Protect a laser scanner at the corner of a factory vehicle from knocks, without blocking its view. Some scanners stand upright and others hang, so the guard is used both ways up. Heights are from the face that the scanner assembly is mounted on.

- Scanner body: 60 mm square at its base, 71 mm tall. The optical head above is 43 mm in diameter and 45 mm tall.
- Four M4 threads on a 32 mm square in the scanner's base. The guard may be clamped under it.
- The scanner looks forward over 270°; the 90° behind it are blind.
- The supporting bracket's leg is 75 mm behind the scanner's axis.
- Nothing may reach beyond 150 mm.
- Knock: 200 N backward at the guard's far end.
- 800 a year.

Only the blind quarter can hold a support, so the guard is a C: foot, single leg and roof, laser-cut and folded from 4 mm S355. The scanner's own four screws clamp the foot, so it needs no others.

The leg is 42 mm wide with its front 37 mm behind the axis. It hides 2 × atan(21/37) = 59°, inside the blind 90°.

On its 4 mm foot the scanner's top is at 120 mm. The roof's underside is at 134 mm and its outer face at 138 mm, within the limit. Lips on the front and both sides slope down 60° and stiffen the roof. They end about 1 mm above the head, out of the beam.

The knock bends the leg most at its root: 200 × 136 / 112 mm³ = 243 MPa. That is under the 355 MPa yield, but would bend mild steel for good.

The model, in build123d:

```python
"""Scanner guard. Foot, leg and roof in one; the leg stands in the scanner's blind sector."""

import math
from build123d import *

CLEAR = {3: 3.4, 4: 4.5, 5: 5.5, 6: 6.6, 8: 9, 10: 11, 12: 13.5}
GUARD_T, GUARD_BEND, GUARD_H, GUARD_BACK, GUARD_ROOF_W, GUARD_ROOF_L, GUARD_LIP, GUARD_LEG_W = 4, 7.5, 138, 41, 66, 25, 16, 42
SCANNER_SCREW = 32
STAND_W = 64


def grid(xs, ys):
    return [(x, y) for x in xs for y in ys]


def four(x, y):
    return grid((-x, x), (-y, y))


SUB = Mode.SUBTRACT
ON_BASE = (Align.CENTER, Align.CENTER, Align.MIN)


def outline(points, r=0):
    """A closed outline, its corners rounded by r."""
    area = sum(a[0] * b[1] - a[1] * b[0] for a, b in zip(points, points[1:] + points[:1]))
    with BuildSketch(mode=Mode.PRIVATE) as shape:
        Polygon(*(points if area > 0 else points[::-1]), align=None)
        if r:
            fillet(shape.vertices(), r)
    return shape.sketch


def span(x0, x1, y0, y1):
    return outline([(x0, y0), (x1, y0), (x1, y1), (x0, y1)])


def folded(points, t, r):
    """The section of a sheet t thick along the middle line through points, bent with inside radius r."""
    p = [Vector(*q) for q in points]
    ways = [(b - a).normalized() for a, b in zip(p, p[1:])]
    turns = list(zip(ways[:1] + ways, ways + ways[-1:]))
    lefts = [Vector(-(a + b).Y, (a + b).X) * (t / 2 / (1 + a.dot(b))) for a, b in turns]
    with BuildSketch(mode=Mode.PRIVATE) as shape:
        add(outline([tuple(q + n)[:2] for q, n in zip(p, lefts)] + [tuple(q - n)[:2] for q, n in zip(p[::-1], lefts[::-1])]))
        for q, n, (a, b) in list(zip(p, lefts, turns))[1:-1]:
            inward = n if a.cross(b).Z > 0 else -n
            fillet(shape.vertices().sort_by_distance(q + inward)[0], r)
            fillet(shape.vertices().sort_by_distance(q - inward)[0], r + t)
    return shape.sketch


def bores(points, d, z0, z1, mode=SUB):
    """Upright holes, or with Mode.ADD upright rounds, from z0 to z1."""
    with Locations(*[(x, y, min(z0, z1)) for x, y in points]):
        Cylinder(d / 2, abs(z1 - z0), align=ON_BASE, mode=mode)


m, foot, sheet = GUARD_T / 2, STAND_W / 2, (GUARD_T, GUARD_BEND)
roof, side, back = GUARD_H - m, GUARD_ROOF_W / 2, 14 - GUARD_BACK
out, down = GUARD_LIP * math.cos(math.radians(60)), GUARD_LIP * math.sin(math.radians(60))
with BuildPart() as guard:
    extrude(Plane.XZ * folded([(0, m), (m - GUARD_BACK, m), (m - GUARD_BACK, roof), (0, roof)], *sheet), GUARD_LEG_W / 2, both=True)
    extrude(span(back, foot, -foot, foot), GUARD_T)
    extrude(Plane.YZ.offset(back) * folded([(-side - out, roof - down), (-side, roof), (side, roof), (side + out, roof - down)], *sheet), GUARD_ROOF_L - 8 - back)
    extrude(Plane.XZ * folded([(0, roof), (GUARD_ROOF_L, roof), (GUARD_ROOF_L + out, roof - down)], *sheet), side - 13, both=True)
    bores(four(SCANNER_SCREW / 2, SCANNER_SCREW / 2), CLEAR[4], 0, GUARD_T)

result = guard.part
```
